Input shaft of a strain wave gear: up to 6,500 rpm and 2.8 Nm. Distances run from the driven end, z = 0.

- Host: 30 h7 outside, 21 H7 bore, six M3 threads 6 mm deep on a 25.5 mm circle in the driven end.
- Ball bearings of 30 mm bore at z = 10.5 to 17.5 and 40 to 47. Their inner rings are 34.2 mm outside, and they go on over the shaft's ends.
- Seal lips run at z = 5.5 to 9.5 and 48.5 to 52.5. Each end of the shaft passes its seal on a fitting sleeve. The shaft ends at 53.5.
- A flexible bearing, 35.6 mm bore and 8 mm wide, lies at z = 30 to 38. It arrives round, goes on from the far end, and must be sprung 0.42 mm out and 0.40 mm in at two opposite places each. Its inner ring is 39 mm outside and pushes 160 N either way.
- A loose collar fills z = 38 to 40, with a 0.6 mm chamfer toward the flexible bearing.

We build 2,000 a year.

Everything on this shaft must run true at 6,500 rpm, so cam, journals and seal tracks are ground in one holding. It is turned from quenched and tempered 42CrMo4 tube, and the outside is gas nitrided for the lips, with the threads plugged, so that a case of 0.3 mm is left after grinding. Induction hardening, usually 1 mm deep or more, would go right through the thin wall over the threads and could crack it.

The cam is an oval of four arcs: two 80° noses of R16.7 and two flanks of R18.7. A CNC grinder moves the wheel in and out as the shaft turns on its own axis, so the cam needs no second holding. A cone at 30° to the axis, from 34.6 mm, lets the flexible bearing start on while it is still round.

A fixed collar, 38.5 mm across and 1.5 mm thick, takes thrust on the driven side only; the far side stays open for assembly. The 33.5 mm shoulder behind it touches just the bearing's inner ring. A 0.5 mm fillet at the cam's foot clears the loose collar.

The journals are 30.002 to 30.011 mm and the ends 29.979 to 29.990 mm, the lower half of h7, so the bearings slide over the ends and grip where they belong. The M3 threads leave about 0.7 mm of wall on each side.

The model, in CadQuery:

```python
"""Hollow shaft. Its driven end lies on z = 0, and the cam's long axis along x."""

import math
import cadquery as cq

SHAFT_D, SHAFT_BORE, SHAFT_OUT = 30, 21, 5  # h7, H7, and how far the driven end stands out of the gear's housing
SHAFT_PCD, SHAFT_TAPS = 25.5, 6
SHAFT_PROUD = 0.5  # the far end stands so far out of the housing, so that the seal's dust lip runs clear of the end's chamfer
JOURNAL_PRESS, CAM_PRESS, TRACK_UNDER = 0.006, 0.01, 0.015  # the journals are k5; the shaft's ends keep to the lower half of h7, so that the bearings slide over them
SEAL_SUNK = 0.5  # a shaft seal is pressed home on its seat's floor, and then lies so far under the housing's face
EDGE, LEAD_IN, SPOT_EDGE = 0.3, 0.5, 0.15
M3 = 3
M3_PITCH = 0.5
TAP_DEPTH, TAP_DRILL_DEPTH = 6, 8  # blind threads
BEARING_W = 7
WAVE_BORE = 35.6
WAVE_W = 8
SEAL_W = 4
SEAL_SEAT = SEAL_W + SEAL_SUNK
SHIM_T = 0.5
WEB_T = 1
LARGE_PLATE = 4
HUB_H = SEAL_SEAT + WEB_T + BEARING_W
SMALL_H = 9
SMALL_SKIRT = 2
BOSS_H = 7
WAVE = 0.42  # how far the cam springs the flexible bearing out at each end of its long axis
NOSE_ANGLE = 40  # the oval is four arcs that run into each other: a nose so far to either side of each end of the long axis, and two flanks
ARC_STEP = WAVE / (math.cos(math.radians(NOSE_ANGLE)) - 1 + NOSE_ANGLE / 90)  # flank radius less nose radius; it keeps the length round the bearing's ring, and draws the short axis in by 0.4
NOSE_THROW, FLANK_THROW = ARC_STEP * math.cos(math.radians(NOSE_ANGLE)), ARC_STEP * math.sin(math.radians(NOSE_ANGLE))  # of the arcs' centres
FLEX_L = 29.5
FLANGE_T = 2
WAVE_BELOW_RIM = 0.5
BALL_ROW = FLEX_L - WAVE_BELOW_RIM - WAVE_W / 2
SPLINE_W = 7
INNER_W = 19
INNER_AHEAD = 2
SHOULDER_D, COLLAR_D, COLLAR_W, COLLAR_FILLET = 33.5, 38.5, 1.5, 0.5  # a collar on each side of the cam: one is the shaft's own, one slides on
CAM_FILLET = 0.5
CAM_LEAD_D, CAM_LEAD_ANGLE = WAVE_BORE - 1, 30  # a turned cone: the wave bearing starts onto it while still round, and is sprung oval as it goes on
END_D, JOURNAL_D, CAM_D = SHAFT_D - TRACK_UNDER, SHAFT_D + JOURNAL_PRESS, WAVE_BORE + CAM_PRESS
AT_FLEX = LARGE_PLATE
AT_OUTER = AT_FLEX + FLANGE_T
AT_INNER = AT_OUTER + INNER_AHEAD
AT_SPLINE = AT_INNER + INNER_W
AT_SMALL = AT_SPLINE + SPLINE_W
SMALL_PLATE = SMALL_H - SMALL_SKIRT
BOSS_TOP = SMALL_PLATE + BOSS_H
AT_END = AT_SMALL + BOSS_TOP
AT_WAVE = AT_FLEX + BALL_ROW - WAVE_W / 2
AT_SHIM = AT_END - SEAL_SEAT - WEB_T - SHIM_T
SHAFT_L = SHAFT_OUT + AT_END + SHAFT_PROUD
REAR_SHOULDER, CAM_FROM = SHAFT_OUT + HUB_H, SHAFT_OUT + AT_WAVE
CAM_TO = CAM_FROM + WAVE_W
REAR_SEAT, FRONT_SEAT = REAR_SHOULDER - BEARING_W, SHAFT_OUT + AT_SHIM


def half_section(*corners):
    """Half of a round piece's section, from corners (diameter, z); a third number is a chamfer, or a radius if it is negative."""
    outline = cq.Wire.makePolygon([cq.Vector(c[0] / 2, c[1], 0) for c in corners], close=True)
    section = cq.Sketch().face(outline)
    for d, z, size in [c for c in corners if len(c) == 3]:
        section.reset().vertices(cq.selectors.NearestToPointSelector((d / 2, z, 0)))
        if size > 0:
            section.chamfer(size)
        else:
            section.fillet(-size)
    return section.reset()


def turned(*corners):
    """The round piece with this half section, about z."""
    return cq.Workplane("XZ").placeSketch(half_section(*corners)).revolve(360, (0, 0, 0), (0, 1, 0))


def drilled_depth(d, pitch):
    """To the point of the 140 degree drill under a blind thread."""
    return TAP_DRILL_DEPTH + (d - pitch) / 2 * math.tan(math.radians(20))


def tapped_hole(d, pitch):
    """A blind thread that goes up from z = 0, with its chamfer and the rest of its drilled core."""
    core = d - pitch
    return turned((0, 0), (d + 2 * SPOT_EDGE, 0), (d, SPOT_EDGE), (d, TAP_DEPTH), (core, TAP_DEPTH), (core, TAP_DRILL_DEPTH), (0, drilled_depth(d, pitch)))


def nose_radius(d):
    return d / 2 + WAVE - NOSE_THROW


def oval(d, z):
    """A ring of this mean diameter as the cam springs it, drawn at height z; the long axis is x."""
    nose = nose_radius(d)
    flank = nose + ARC_STEP
    x, y = flank * math.cos(math.radians(NOSE_ANGLE)), nose * math.sin(math.radians(NOSE_ANGLE))  # where the arcs meet
    long, short = NOSE_THROW + nose, flank - FLANK_THROW
    return (
        cq.Workplane("XY", origin=(0, 0, z))
        .moveTo(x, -y)
        .threePointArc((long, 0), (x, y))
        .threePointArc((0, short), (-x, y))
        .threePointArc((-long, 0), (-x, -y))
        .threePointArc((0, -short), (x, -y))
        .close()
    )


def cam_lead(d):
    """Where the cam's lead-in cone has this diameter."""
    return d, CAM_TO - (d - CAM_LEAD_D) / 2 / math.tan(math.radians(CAM_LEAD_ANGLE))


cam = (
    oval(CAM_D, CAM_FROM)
    .circle(END_D / 2)
    .extrude(WAVE_W)
    .cut(turned((CAM_LEAD_D, CAM_TO), (COLLAR_D, CAM_TO), cam_lead(COLLAR_D)))
)

shaft = cam.union(turned(
    (SHAFT_BORE, 0, EDGE), (END_D, 0, EDGE), (END_D, REAR_SEAT), (JOURNAL_D, REAR_SEAT), (JOURNAL_D, REAR_SHOULDER),
    (SHOULDER_D, REAR_SHOULDER, EDGE), (SHOULDER_D, CAM_FROM - COLLAR_W, -COLLAR_FILLET), (COLLAR_D, CAM_FROM - COLLAR_W, EDGE),
    (COLLAR_D, CAM_FROM), (SHOULDER_D, CAM_FROM), (SHOULDER_D, CAM_TO), (JOURNAL_D, CAM_TO, -CAM_FILLET),
    (JOURNAL_D, FRONT_SEAT), (END_D, FRONT_SEAT), (END_D, SHAFT_L, LEAD_IN), (SHAFT_BORE, SHAFT_L, EDGE)))

tap = tapped_hole(M3, M3_PITCH).val()
taps = cq.Workplane("XY").polarArray(SHAFT_PCD / 2, 0, 360, SHAFT_TAPS).eachpoint(lambda place: tap.moved(place))

result = shaft.cut(taps)
```
